Inside a motor's terminal box, nine leads and a three-phase supply of up to 460 V meet on six screw terminals.

- Datum: midpoint between two metal seats with M3 threads at x ±23, on the seats' face.
- Terminals: M4 brass inserts, set hot into 5.6 mm holes, 5.7 mm long under a head 7.9 mm across and 0.8 mm high. Each carries up to three ring lugs of 0.8 mm, a 0.9 mm washer and a 3.1 mm screw head.
- Metal lies below the board, and the box is 56 mm wide inside. Its ceiling is 28.5 mm above the seats.
- A finger put through the 22 mm conduit hole in the side should not touch a screw. The hole's centre is at x -30, y -26, 13.5 mm above the seats.
- The material must not carry a flame.
- Quantity: 3,000 a year.

Six live screws near earthed metal call for an insulator that resists flame and holds hot-set inserts: glass-filled PBT, grade V0, injection moulded.

A 2 mm deck, 40 × 26 mm, stands 8 mm high on two hollow posts at the M3 screws. Under each terminal a closed sleeve surrounds the insert, so no brass shows below. The holes are 6.8 mm deep for 5.7 mm inserts, which leaves room for displaced plastic. Most walls are 1.5 to 2.4 mm thick, so that they cool evenly.

The terminals form two rows of three at 12.5 mm pitch, which leaves 4.6 mm between insert heads. Barriers 1.5 mm thick separate them and lengthen the path between phases. A full stack is 0.8 + 2.4 + 0.9 + 3.1 = 7.2 mm high. The barriers rise 10 mm, so they stand 2.8 mm over the screws. They do not hold a finger off, as the outer ends are open and one row faces the conduit hole. There an 8 mm screw head lies 12.5 - 6.25 - 4 = 2.25 mm inside the barriers' ends, while a round 12 mm fingertip sinks 6 - √(6² - 5.5²) = 3.6 mm into the 11 mm gap. The barriers alone miss this need by about 1.4 mm, and through an open hole a finger can touch a live screw. The box's designer is therefore asked for a 1/2 in cord grip, held in the 22 mm hole by its locknut. The locknut lies against the box's wall, short of the deck's end at x -20, and the grip's thread, 21.3 mm across, passes the deck 26 - 10.7 - 13 = 2.3 mm off. The supply's cable comes in through the grip and fills it, so the hole stays closed while the screws are live. A conduit fitting may take its place, but only with the supply off. The closed hole is still to be tested.

The part in CadQuery (millimetres):

```python
"""Terminal board. A deck on hollow posts, with barriers between its six terminals."""

import cadquery as cq

CLEAR = {3: 3.4, 4: 4.5, 5: 5.5, 8: 9}  # clearance holes, by screw
BOARD = (40, 26, 8)
BOARD_WALL = 2
BOARD_SCREW_X = 23
TERMINAL_PITCH = (12.5, 12.5)
TERMINALS = [(i * TERMINAL_PITCH[0], j * TERMINAL_PITCH[1] / 2) for j in (-1, 1) for i in (-1, 0, 1)]
BARRIER = (1.5, 10)  # thickness and height; the outer ends are open to a finger, so the conduit hole needs a cord grip
INSERT_HOLE = (5.6, 6.8)

deck = BOARD[2] - BOARD_WALL
feet = [(-BOARD_SCREW_X, 0), (BOARD_SCREW_X, 0)]

plate = (
    cq.Workplane("XY", origin=(0, 0, deck))
    .rect(*BOARD[:2])
    .extrude(BOARD_WALL)
    .edges("|Z")
    .fillet(1)
)
ears = (
    cq.Workplane("XY", origin=(0, 0, deck))
    .slot2D(2 * BOARD_SCREW_X + 7, 7)
    .extrude(BOARD_WALL)
)
posts = (
    cq.Workplane("XY", origin=(0, 0, deck))
    .pushPoints(TERMINALS)
    .circle(INSERT_HOLE[0] / 2 + BOARD_WALL + 0.4)
    .extrude(-deck, taper=1)
)
foot_posts = (
    cq.Workplane("XY", origin=(0, 0, deck))
    .pushPoints(feet)
    .circle(3.4)
    .extrude(-deck, taper=1)
)

barrier_profile = (
    cq.Sketch()
    .rect(3 * TERMINAL_PITCH[0], BARRIER[0])
    .rarray(TERMINAL_PITCH[0], 1, 4, 1)
    .rect(BARRIER[0], BOARD[1] - 1)
    .reset()
    .clean()
)
barriers = (
    cq.Workplane("XY", origin=(0, 0, BOARD[2]))
    .placeSketch(barrier_profile)
    .extrude(BARRIER[1], taper=1)
)

result = (
    plate.union(ears)
    .union(posts)
    .union(foot_posts)
    .union(barriers)
    .copyWorkplane(cq.Workplane("XY", origin=(0, 0, BOARD[2])))
    .pushPoints(TERMINALS)
    .hole(INSERT_HOLE[0], INSERT_HOLE[1])
    .copyWorkplane(cq.Workplane("XY", origin=(0, 0, BOARD[2])))
    .pushPoints(feet)
    .hole(CLEAR[3])
)
```
